Please design the middle body of a servo motor, between its two end shields. Measure rearward from the front joint face.

The shields are 142 mm square with R18 corners. Their faces lie at 0 and 151, and their 136 mm registers enter 6 mm, each with an O-ring. The stator core, steel, 130.24 across and 80 long, sits from 18 to 98 and must not turn under 40 Nm at 120 °C. Four 6 mm tie rods run right through on a 165 circle, at 45°. A 4 mm dowel stands 4 out of each face, 32 to the right, seen from the front, and 65.8 below the axis.

On top, a terminal box takes M5 screws at 73 and 139, 32 either side; its 23 x 40 cable window is centred at 130.5. A rating plate's 2 mm studs enter that same right side at 14 and 76, 30 above the axis. Coolant splashes it. 5,000 a year.

The section is the same from end to end, so I extrude it in 6063-T6, saw it 1 mm over length, face both ends to 151 mm and bore it. The extruded bore is 128 mm. Boring to 130 as far as 98 mm leaves a 1 mm shoulder that stops the core.

The core is 0.24 mm larger than its seat, so the housing is shrunk on. From 20 to 120 °C aluminium outgrows steel by 130 x 100 x 0.0000114 = 0.15 mm, which leaves about 0.09 mm of grip, or 0.05 mm in the widest H7 bore.

The wall is 6 mm at the flats over the core and 3 mm at the registers. Each corner is hollow, with a 7 mm guide that leads its tie rod. The guide opens into the hollow by a 4 mm slit, too narrow for the rod to leave.

The box's screws stand 32 mm off the middle, where the wall is 14 mm thick, so their threads stay blind.

The part in build123d (millimetres):

```python
"""Housing. z = 0 is the front joint face, the body runs rearward to z = -151, and y is up.

Names that end in _x are places along the shaft from the motor's flange face, 58 ahead of that joint; only foot_x counts from the box's middle."""

from functools import cache
from math import radians, sqrt, tan
from build123d import *

body_w, body_r = 142, 18
housing_x = -58
rear_x = -209
housing_l = housing_x - rear_x
lead_in, edge_break = 0.5, 0.5
tap_drill = {2.5: 2.05, 3: 2.5, 4: 3.3, 5: 4.2, 6: 5, 8: 6.8}
pitch = {2.5: 0.45, 3: 0.5, 4: 0.7, 5: 0.8, 6: 1, 8: 1.25}
bolt_circle = 165
register_d = 136
register_l = 6
bore_d, skin_t, channel_r, channel_from = 128, 4.5, 71.5, 38
opening_x, opening_l, opening_w, opening_r = -188.5, 23, 40, 6
rod_at = bolt_circle / 2 / sqrt(2)
guide_d, guide_wall, guide_slit, rod_sink_d = 7, 2.2, 4, 8.4  # the housing guides each tie rod to its hole in the front shield
dowel_at = (32, -65.8)
dowel_d = 4
dowel_in = 8
dowel_drill, dowel_drilled, dowel_reamed = 3.8, dowel_in + 1.5, dowel_in + 0.5  # in the housing
plate_x = -103
plate_z = 30
plate_pitch = 62
plate_stud_d, plate_hole_depth = 2, 6
sheet_t, sheets = 0.5, 160
core_l, core_x = sheet_t * sheets, -76
core_end_x = core_x - core_l
stator = dict(d=130, shrink=0.24, bore=80, tooth=6.5, mouth=3, neck=41.3, floor=53, notch_w=4, notch_r=63, lining=0.3,
              bundle_in=45, heads=[(53.5, 12), (53.5, 12), (45, 6)], head_out=61, head_gap=3.5, tier_gap=0.3, link=1.2, length=core_l)
box_x = -164
foot_x = 33
foot_y = 32
foot_thread_l = 8.6


def corners(x, y):
    return [(x, y), (-x, y), (-x, -y), (x, -y)]


def half_section(points):
    """The outline (radius, z) of a round feature; a third number rounds that corner."""
    with BuildSketch(Plane.XZ) as sketch:
        Polygon(*[p[:2] for p in points], align=None)
        for r, z, radius in [p for p in points if len(p) == 3]:
            fillet(sketch.vertices().sort_by_distance((r, z, 0))[0], radius)
    return sketch.sketch


def tapped_section(d, thread_l, drill_l):
    """A blind tapped hole from z = 0 down, with the drill's point."""
    r = tap_drill[d] / 2
    return half_section([(0, 0), (d / 2, 0), (d / 2, -thread_l), (r, -thread_l), (r, -drill_l), (0, -drill_l - r * tan(radians(20)))])


def drilled_for(d, thread_l):
    """How deep the drill goes for a blind thread."""
    return round(thread_l + 1.6 * pitch[d], 1)


@cache
def tapped_hole(d, thread_l):
    with BuildPart() as hole:
        revolve(tapped_section(d, thread_l, drilled_for(d, thread_l)), Axis.Z)
    return hole.part


def housing_profile():
    """The extruded section: a round bore, and in each corner a channel with an open guide for a tie rod."""
    with BuildSketch() as channels:
        RectangleRounded(body_w - 2 * skin_t, body_w - 2 * skin_t, body_r - skin_t)
        Circle(channel_r, mode=Mode.SUBTRACT)
        Rectangle(body_w, 2 * channel_from, mode=Mode.SUBTRACT)
        Rectangle(2 * channel_from, body_w, mode=Mode.SUBTRACT)
        fillet([v for v in channels.vertices() if abs(min(abs(v.X), abs(v.Y)) - channel_from) < 0.01], 2)
        with PolarLocations(bolt_circle / 2, 4, 45):
            Circle(guide_d / 2 + guide_wall, mode=Mode.SUBTRACT)
            Rectangle(10, guide_d + 2 * guide_wall, align=(Align.MIN, Align.CENTER), mode=Mode.SUBTRACT)
            Circle(guide_d / 2)
            Rectangle(guide_d, guide_slit, align=(Align.MAX, Align.CENTER))
        fillet([v for v in channels.vertices() if abs(abs(abs(v.X) - abs(v.Y)) / sqrt(2) - guide_slit / 2) < 0.01], 0.6)
        fillet([v for v in channels.vertices() if abs(abs(abs(v.X) - abs(v.Y)) / sqrt(2) - guide_d / 2 - guide_wall) < 0.01 and Vector(v).length > bolt_circle / 2 + 1], 1)
    with BuildSketch() as profile:
        RectangleRounded(body_w, body_w, body_r)
        Circle(bore_d / 2, mode=Mode.SUBTRACT)
        add(channels.sketch, mode=Mode.SUBTRACT)
    return profile.sketch


box_feet = [(box_x + x, y) for x, y in corners(foot_x, foot_y)]
plate_studs = [plate_x + way * plate_pitch / 2 for way in (1, -1)]


def dowel_seat():
    """A reamed blind hole from z = 0 down."""
    r, drill = dowel_d / 2, dowel_drill / 2
    with BuildPart() as hole:
        revolve(half_section([(0, 0), (r + lead_in, 0), (r, -lead_in), (r, -dowel_reamed), (drill, -dowel_reamed), (drill, -dowel_drilled), (0, -dowel_drilled - drill * tan(radians(20)))]), Axis.Z)
    return hole.part


register, seat, depth = register_d / 2, stator["d"] / 2, register_l + 0.5
with BuildPart() as housing:
    extrude(housing_profile(), amount=-housing_l)
    chamfer([edge for face in housing.faces().filter_by(Plane.XY) for edge in face.outer_wire().edges()], edge_break)
    # registers, and the stator's seat with its shoulder
    revolve(half_section([(0, 0), (register + lead_in, 0), (register, -lead_in), (register, -depth), (seat + lead_in, -depth), (seat, -depth - lead_in), (seat, core_end_x - housing_x),
                          (0, core_end_x - housing_x)]), Axis.Z, mode=Mode.SUBTRACT)
    revolve(half_section([(0, -housing_l), (register + lead_in, -housing_l), (register, lead_in - housing_l), (register, depth - housing_l), (0, depth - housing_l)]), Axis.Z, mode=Mode.SUBTRACT)
    # dowel holes, and lead-ins of the rods' guides
    with Locations(Pos(*dowel_at, 0), Pos(*dowel_at, -housing_l) * Rot(180, 0, 0)):
        add(dowel_seat(), mode=Mode.SUBTRACT)
    with Locations((0, 0, -housing_l)), Locations(*corners(rod_at, rod_at)):
        Cone(rod_sink_d / 2, 0, rod_sink_d / 2, align=(Align.CENTER, Align.CENTER, Align.MIN), mode=Mode.SUBTRACT)
    # lead opening, and threads for the box
    top = Plane((0, body_w / 2, -housing_x), x_dir=(0, 0, 1), z_dir=(0, 1, 0))
    with BuildSketch(top):
        with Locations((opening_x, 0)):
            RectangleRounded(opening_l, opening_w, opening_r)
    extrude(amount=-20, mode=Mode.SUBTRACT)
    with Locations(top), Locations(*box_feet):
        add(tapped_hole(5, foot_thread_l), mode=Mode.SUBTRACT)
    with BuildSketch(Plane.YZ.offset(body_w / 2)):
        with Locations(*[(plate_z, x - housing_x) for x in plate_studs]):
            Circle(plate_stud_d / 2)
    extrude(amount=-plate_hole_depth, mode=Mode.SUBTRACT)

result = housing.part
```
